A motor drawer has a hollow moulded front with a small circuit board inside; this part closes it from behind and joins it to the tray. Datum: centre of the front's rear rim; y rearwards, z up.

- The front's rim is 162.6 × 66 mm outside, its walls 3.2 mm at the sides and 2.5 mm at top and bottom.
- Four screw bosses in the front end at y 7, at x ±45, z −2 and 22, for 2.9 mm tapping screws from the rear.
- The tray's upright flange lies flat at y 9; the two lower screws pass through it too.
- The closed drawer brings this part between case walls 158 mm apart.
- A lead with a plug of about 6 × 4.5 mm leaves at x 30, under the tray, whose underside is at z −23.5.
- Flame-retardant; wiped with ethanol. 1,000 a year.

Boss ends at y 7 and a tray flange at y 9 leave exactly 2 mm, and that becomes the thickness of the rear wall. The lower screws clamp tray, wall and bosses solidly, without bending the moulding. All four holes are 3.4 mm.

The part is a shallow open box, 155 × 64 mm and 9 mm deep, with 2 mm walls all round. Its width leaves 1.5 mm a side between the case walls. Its height lets the top and bottom edges butt against the front's rim, while the sides stop about 0.5 mm inside the front's side walls.

A window of 8 × 5.5 mm, centred at z −26.7, passes the plug just under the tray. PC-ABS V0 is moulded with 1° of draft; all openings run along the draw, so the mould needs no slides.

CAD program (build123d, mm):

```python
"""Drawer back."""

from build123d import *

FRONT_Z = 129
BACK_SIZE = (155, 64)
BACK_D = 9
FRONT_SCREWS = [(s * 45, z) for z in (-2, 22) for s in (1, -1)]
CABLE_X, CABLE_Z, CABLE_WINDOW = 30, 102.3, (8, 5.5)  # passes a two-way plug
CLEAR = {3: 3.4, 4: 4.5, 5: 5.5}
RIGHT = (1, 0, 0)
REAR = (0, 1, 0)
UP = (0, 0, 1)
UNDER = (Align.CENTER, Align.CENTER, Align.MAX)
CUT = Mode.SUBTRACT


def at(point, way=UP, x_dir=None):
    """A place whose z points along way."""
    return Location(Plane(point, x_dir=x_dir or (REAR if way[0] else RIGHT), z_dir=way))


def holes(points, way, d, depth, point=False):
    """Holes in a face that looks along way; with point they end in the drill's cone."""
    with Locations(*(at(p, way) for p in points)):
        Cylinder(d / 2, depth, align=UNDER, mode=CUT)
        if point:
            with Locations((0, 0, -depth)):
                Cone(0, d / 2, 0.3 * d, align=UNDER, mode=CUT)


with BuildPart() as back:
    for wall, mode in ((0, Mode.ADD), (2, CUT)):
        with BuildSketch(Plane.XZ):
            RectangleRounded(BACK_SIZE[0] - 2 * wall, BACK_SIZE[1] - 2 * wall, 3 - wall)
        extrude(amount=wall - BACK_D, taper=1, mode=mode)
    holes([(x, BACK_D, z) for x, z in FRONT_SCREWS], REAR, CLEAR[3], 2)
    with BuildSketch(Plane.XZ.offset(-BACK_D)):
        with Locations((CABLE_X, CABLE_Z - FRONT_Z)):
            RectangleRounded(*CABLE_WINDOW, 1)
    extrude(amount=2, mode=CUT)

result = back.part
```
